- Input pinion of a 9:1 planetary stage with a fixed 64-tooth ring. It takes 2.0 N m at the peak and turns at up to 1,800 rpm unloaded, both ways.
- Datum: the front end of the shaft, z = 0.
- Front support: a ball bearing of 8 mm bore, with its rear face at z = 6.4. It is the only bearing.
- Three acetal planets, greased: 28 teeth, module 1.5, 25°, shift −0.25, at 27 mm radius, z = 18.6 to 31.6.
- Motor coupling: a hub whose socket opens at z = 33 and ends at z = 37. The motor with its hub is pulled off rearwards for service.
- A 3 mm pin on the motor's axis reaches forwards to z = 32 and must not touch.
- Six a year.

The ratio sets the teeth: 64 / (9 − 1) = 8. So few would be undercut at the usual 20°; at 25°, with a shift of +0.25, they are all but free of it.

The teeth don't stop at the planets. They run on to z = 36.4 and plug into the hub as a spline, so one hobbing pass makes both gear and coupling, and the motor slides off without a screw. Chamfers on both tooth ends help them find their mesh.

The root is 9 mm across, and a 4 mm bore, 6 mm deep, clears the motor's pin. There 2.0 N m gives 15 MPa of shear, little for C45 steel. It stays soft, as it runs greased on acetal.

The nose is turned to 7.97 mm and bonded in its bearing, against a shoulder. The shank behind it is 8.8 mm, just under the tooth roots, so the hob runs out freely.

CAD program (CadQuery, mm):

```python
"""Sun gear. Pinion shaft; its nose sits in the front bearing, and the rear ends of its teeth plug into the hub."""

from math import acos, cos, degrees, radians, sin, tan
import cadquery as cq

LEAD_IN = 0.5  # chamfer of seats and spigots
SNUG = 0.03
NOSE_BEARING = (8, 22, 7, 12.5)  # 608
MODULE, PRESSURE_ANGLE, SHIFT = 1.5, 25, 0.25  # the sun is shifted out, planets and ring in
SUN_TEETH = 8
PLANETS = 3
ADDENDUM, DEDENDUM = 0.95 * MODULE, 1.25 * MODULE
SUN_TIP_R = MODULE * (SUN_TEETH / 2 + SHIFT) + ADDENDUM
TOOTH_LEAD = (1.2, 0.6)  # radial and axial: the chamfer by which teeth find their mesh
FLANGE_PROUD = 6
POST_PHASE = 90
PIN_PHASE = POST_PHASE - 180 / PLANETS
NOSE_PROUD = 0.6
NOSE_DEPTH = NOSE_BEARING[2] - NOSE_PROUD
X_SUN_TEETH, X_SUN_END, SUN_SHANK_D = 12, 30.4, 8.8
NOSE_D = NOSE_BEARING[0] - SNUG  # bonded in its bearing
SUN_BORE_D, SUN_BORE_DEPTH = 4, 6  # clears the motor's pin


def polar(r, angle):
    return r * cos(radians(angle)), r * sin(radians(angle))


def turned(*points):
    """Half section through (radius, height) points, revolved about Z."""
    return cq.Workplane("XZ").polyline(points).close().revolve(360, (0, 0), (0, 1))


def involute_wheel(z, teeth, shift, phase):
    """Outline of a spur wheel with a tooth at phase and rounded roots."""
    pitch_r, step, at_pitch = MODULE * teeth / 2, 360 / teeth, radians(PRESSURE_ANGLE)
    base_r, datum = pitch_r * cos(at_pitch), pitch_r + shift * MODULE
    thickness = radians(step) * pitch_r / 2 + 2 * shift * MODULE * tan(at_pitch)
    root, low, high = datum - DEDENDUM, datum - MODULE, datum + ADDENDUM

    def half_angle(r):
        roll = acos(min(base_r / r, 1))
        return degrees(thickness / (2 * pitch_r) + tan(at_pitch) - at_pitch - tan(roll) + roll)

    start = max(low, base_r)
    steps = [start + (high - start) * share for share in (0, 0.15, 0.4, 0.7, 1)]
    wheel = cq.Workplane("XY").workplane(offset=z).moveTo(*polar(low, phase - half_angle(low)))
    for k in range(teeth):
        middle = phase + k * step
        rising = [polar(r, middle - half_angle(r)) for r in steps]
        falling = [polar(r, middle + half_angle(r)) for r in reversed(steps)]
        if start > low:
            wheel = wheel.lineTo(*rising[0])
        wheel = (
            wheel.threePointArc(rising[1], rising[2])
            .threePointArc(rising[3], rising[4])
            .threePointArc(polar(high, middle), falling[0])
            .threePointArc(falling[1], falling[2])
            .threePointArc(falling[3], falling[4])
        )
        if start > low:
            wheel = wheel.lineTo(*polar(low, middle + half_angle(low)))
        wheel = wheel.threePointArc(polar(root, middle + step / 2), polar(low, middle + step - half_angle(low)))
    return wheel.close()


def tooth_lead(tips, end, way):
    """Cutter for the chamfer on a wheel's teeth; way points from their end into the wheel."""
    radial, axial = TOOTH_LEAD
    return turned((tips - radial, end), (tips + radial, end), (tips + radial, end + 2 * way * axial))


teeth, end = X_SUN_TEETH + FLANGE_PROUD, X_SUN_END + FLANGE_PROUD
nose, shank = NOSE_D / 2, SUN_SHANK_D / 2
sun = (
    involute_wheel(teeth, SUN_TEETH, SHIFT, PIN_PHASE)
    .extrude(end - teeth)
    .cut(tooth_lead(SUN_TIP_R, teeth, 1))
    .cut(tooth_lead(SUN_TIP_R, end, -1))
    .union(turned((0, 0), (nose - LEAD_IN, 0), (nose, LEAD_IN), (nose, NOSE_DEPTH), (shank, NOSE_DEPTH), (shank, teeth), (0, teeth)))
    .faces(">Z")
    .workplane(origin=(0, 0, end))
    .hole(SUN_BORE_D, SUN_BORE_DEPTH)
)

result = sun
```
